Design the hub that joins a screw spindle to a thin stainless bellows in a servo actuator. The spindle's plain tail is 11.98 mm in diameter and 25 mm long, and starts at a 13.6 mm step, which is the datum. The bellows ends in a stainless ring, 30 mm bore, 36 mm outside and 2.5 mm wide, whose front face lies 15.5 mm behind the step. Everything turns inside a 42 mm bore at up to 3,600 rpm and passes 8 Nm in both directions without play. The hub is put on the spindle before the motor covers it, so a tool can reach it from the side at that time only. It must come off again without harm to the spindle. 300 a year.

Play-free torque on a plain tail means clamping, and a bellows ring that can't slip means welding, so the hub is 304, turned from bar. At 38 mm it clears the 42 mm bore by 2 mm a side.

One M4 screw sits 12 mm off the axis, its head sunk in the hub. A lengthwise slit and a cross slit free only the lower jaw, over the first 11.5 mm. The rest stays whole, so clamping doesn't pull the 29.95 mm ring seat out of round. The jaw hinges about 14 mm beyond the axis, so 4 kN in the screw presses with 4 × 26/14 = 7.4 kN. At a friction of 0.1 that holds 7.4 × 12 × 0.1 = 8.9 Nm, against 8.

Behind the jaw the bore opens to 13 mm, so only the jaw's length grips.

The model, in FreeCAD:

```python
"""Clamp hub. The spindle's step is at z = 3.5, and the bellows lies toward +z."""

import FreeCAD as App
import Part
from FreeCAD import Vector

HUB_BORE = 12
CLAMP_HUB_AT = 3.5
HUB_D = 38
BELLOWS_AT = 19
CUFF_D = 30
CUFF_L = 2.5
CUFF_PLAY = 0.05
CUFF_SEAT_D = CUFF_D - CUFF_PLAY
CLAMP_SCREW_AT, CLAMP_SCREW_OFF, CLAMP_SEAT, CLAMP_BORE_D = 9.5, 12, 3.5, 7.5
SLIT_W, SLIT_TO, SLIT_SAW_D, SLIT_SAW_STOP = 1, 16, 40, 0
CLAMP_HUB_OUTSIDE = [
    (HUB_D - 1, CLAMP_HUB_AT), (HUB_D, CLAMP_HUB_AT + 0.5), (HUB_D, BELLOWS_AT - 0.3), (HUB_D - 0.6, BELLOWS_AT),
    (CUFF_SEAT_D, BELLOWS_AT), (CUFF_SEAT_D, BELLOWS_AT + CUFF_L - 0.3), (CUFF_SEAT_D - 0.6, BELLOWS_AT + CUFF_L)]
CLAMP_HUB_INSIDE = [(HUB_BORE + 1, BELLOWS_AT + CUFF_L), (HUB_BORE + 1, SLIT_TO - SLIT_W), (HUB_BORE, SLIT_TO - SLIT_W),
                    (HUB_BORE, CLAMP_HUB_AT + 0.3), (HUB_BORE + 0.6, CLAMP_HUB_AT)]
CLEARANCE = {2.5: 2.9, 3: 3.4, 4: 4.5, 5: 5.5}


def half_section(*outlines):
    """The face to revolve about z."""
    points = [Vector(-d / 2, 0, z) for outline in outlines for d, z in outline]
    return Part.Face(Part.makePolygon(points + points[:1]))


saw_at = SLIT_TO - SLIT_SAW_D / 2
hub = half_section(CLAMP_HUB_OUTSIDE, CLAMP_HUB_INSIDE).revolve(Vector(0, 0, 0), Vector(0, 0, 1), 360)

seat = Vector(-CLAMP_SCREW_OFF, CLAMP_SEAT, CLAMP_SCREW_AT)
hub = hub.cut(Part.makeCylinder(CLAMP_BORE_D / 2, HUB_D, seat, Vector(0, 1, 0)))
hub = hub.cut(Part.makeCylinder(CLEARANCE[4] / 2, CLAMP_SEAT, seat, Vector(0, -1, 0)))
hub = hub.cut(Part.makeCylinder(2, HUB_D, seat, Vector(0, -1, 0)))

# the slit that the screw draws shut
y = -SLIT_W / 2
saw_r = SLIT_SAW_D / 2
top = Vector(SLIT_SAW_STOP, y, saw_at + saw_r)
bottom = Vector(SLIT_SAW_STOP, y, saw_at - saw_r)
saw_end = Part.Arc(top, Vector(SLIT_SAW_STOP + saw_r, y, saw_at), bottom).toShape()
saw_path = Part.makePolygon([bottom, bottom - Vector(HUB_D, 0, 0), top - Vector(HUB_D, 0, 0), top])
slit = Part.Face(Part.Wire([saw_end] + saw_path.Edges)).extrude(Vector(0, SLIT_W, 0))
hub = hub.cut(slit)

# the cross slit that frees the lower jaw
hub = hub.cut(Part.makeBox(2 * HUB_D, HUB_D, SLIT_W, Vector(-HUB_D, -HUB_D, SLIT_TO - SLIT_W)))

result = hub.removeSplitter()
Part.show(result)
```
